Rain must not get in behind the control panel on the back of an outdoor robot. The panel is a flat plate, 136 × 108 mm, with its corners cut off by 10 mm and rounded. It covers a window of 112 × 80 mm with 16 mm corner radii, in a body wall only 1.5 mm thick.

Both share one centre. Four M4 screws on a 114 × 84 mm pattern hold the panel. Each passes through a steel washer, 10 mm across and 1 mm thick, that lies between panel and wall and sets their distance.

Design the seal for that gap. It should stay on the wall when the panel comes off for service, and it must not bow the wall.

The washers fix the gap at 1 mm, so the seal must be thicker than that and soft. I choose closed-cell EPDM foam, 1.5 mm thick. It is squeezed by a third, enough to follow a painted wall without bowing it between the screws. Solid rubber would push far harder at the same squeeze.

The foam fills the whole land between the panel's outline and the window, 12 mm wide at the sides and 14 mm at top and bottom. Water then finds no open slot behind the panel's edge to stand in, and there is plenty of face to glue to the wall.

Four 10 mm holes let the washers sit metal to metal. About 4 mm of foam remains on either side of each, so the ring is unbroken. It is cut flat by laser, which needs no die.

The model, in FreeCAD:

```python
"""Panel gasket."""

import FreeCAD as App
import Part
from FreeCAD import Vector

PANEL_SIZE = (136, 108)
PANEL_CORNER = 10
PANEL_SCREWS, PANEL_WINDOW, WINDOW_CORNER = (114, 84), (112, 80), 16
PANEL_FOAM, PANEL_WASHER = 1.5, (5.3, 10, 1)  # the panel's gasket, and the washers in it that stop its squeeze


def round_corners(solid, radius):
    upright = [e for e in solid.Edges if abs(e.Vertexes[0].Z - e.Vertexes[-1].Z) > 0.1]
    return solid.makeFillet(radius, upright)


def panel_outline():
    x, y = PANEL_SIZE[0] / 2, PANEL_SIZE[1] / 2
    c = PANEL_CORNER
    points = [
        Vector(x, -y + c, 0),
        Vector(x, y - c, 0),
        Vector(x - c, y, 0),
        Vector(-x + c, y, 0),
        Vector(-x, y - c, 0),
        Vector(-x, -y + c, 0),
        Vector(-x + c, -y, 0),
        Vector(x - c, -y, 0),
    ]
    outline = Part.Face(Part.makePolygon(points + points[:1]))
    return round_corners(outline.extrude(Vector(0, 0, PANEL_FOAM)), PANEL_CORNER / 2)


window = Part.makeBox(
    PANEL_WINDOW[0], PANEL_WINDOW[1], PANEL_FOAM,
    Vector(-PANEL_WINDOW[0] / 2, -PANEL_WINDOW[1] / 2, 0),
)
gasket = panel_outline().cut(round_corners(window, WINDOW_CORNER))

for x in (-PANEL_SCREWS[0] / 2, PANEL_SCREWS[0] / 2):
    for y in (-PANEL_SCREWS[1] / 2, PANEL_SCREWS[1] / 2):
        gasket = gasket.cut(Part.makeCylinder(PANEL_WASHER[1] / 2, PANEL_FOAM, Vector(x, y, 0)))

result = gasket
Part.show(result)
```
